In the lower part of a toy's arm, a gear turns on a pin that is held at one end only. The pin goes in from the side that faces the body and must also keep the gear from coming off.

Put the datum 0.2 mm inside the gear's inner face, with z outward into the arm. The gear runs from z 0.2 to 4.6 and has a bore of 3.2 mm. The arm's boss begins at z 4.8, with a hole of 3.04 mm down to z 9.7; ribs in it grip the pin. On the other side a wheel turns past at z -2.5.

If the toy is shoved, the teeth load the pin with 17 N at z 1.1. The child presses it in by thumb and can see it afterwards. It should cost as little as possible. 200,000 a year.

Cost decides between steel and plastic, so I first see whether plastic holds. The load acts 3.7 mm from the boss: 17 x 3.7 = 63 N mm. On a solid pin of 3 mm that is 24 MPa, and ABS yields at about 40. So it can be moulded in ABS, and no metal part is bought.

The shank is 3.0 mm thick and 9.7 mm long, which fills the boss's hole, with a 0.3 mm lead-in at its tip. The head is 4 mm across, so it overlaps the 3.2 mm bore and retains the gear. It is 1.8 mm thick, which gives a thumb something to press and stays 0.7 mm clear of the passing wheel. Its outer edge is well rounded, as it can be seen and touched.

The part in build123d (millimetres):

```python
"""Idler pin."""

import math
from build123d import *

LEAD_IN = 0.3
PEG_D = 1.9
IDLER_JOURNAL = 3
IDLER_HEAD_D, IDLER_HEAD_T, IDLER_PIN_LENGTH = 4, 1.8, 9.7
LOW = (Align.CENTER, Align.CENTER, Align.MIN)


def slope(angle):
    return math.tan(math.radians(angle))


def turned(*profile):
    """A solid about Z from (radius, z) points that run from one end to the other."""
    with BuildPart() as part:
        with BuildSketch(Plane.XZ):
            Polygon((0, profile[0][1]), *profile, (0, profile[-1][1]), align=None)
        revolve(axis=Axis.Z)
    return part.part


def peg(root, tip, d=PEG_D, draft=0):
    """A peg with a lead-in at its tip. With draft, it is d across at half its length."""
    taper = abs(tip - root) / 2 * slope(draft)
    return turned((d / 2 + taper, root), (d / 2 - taper, tip - math.copysign(LEAD_IN, tip - root)), (d / 2 - LEAD_IN, tip))


with BuildPart() as part:
    with Locations((0, 0, -IDLER_HEAD_T)):
        Cylinder(IDLER_HEAD_D / 2, IDLER_HEAD_T, align=LOW)
    fillet(part.edges().group_by(Axis.Z)[0], IDLER_HEAD_T - 0.6)
    add(peg(0, IDLER_PIN_LENGTH, IDLER_JOURNAL))

result = part.part
```
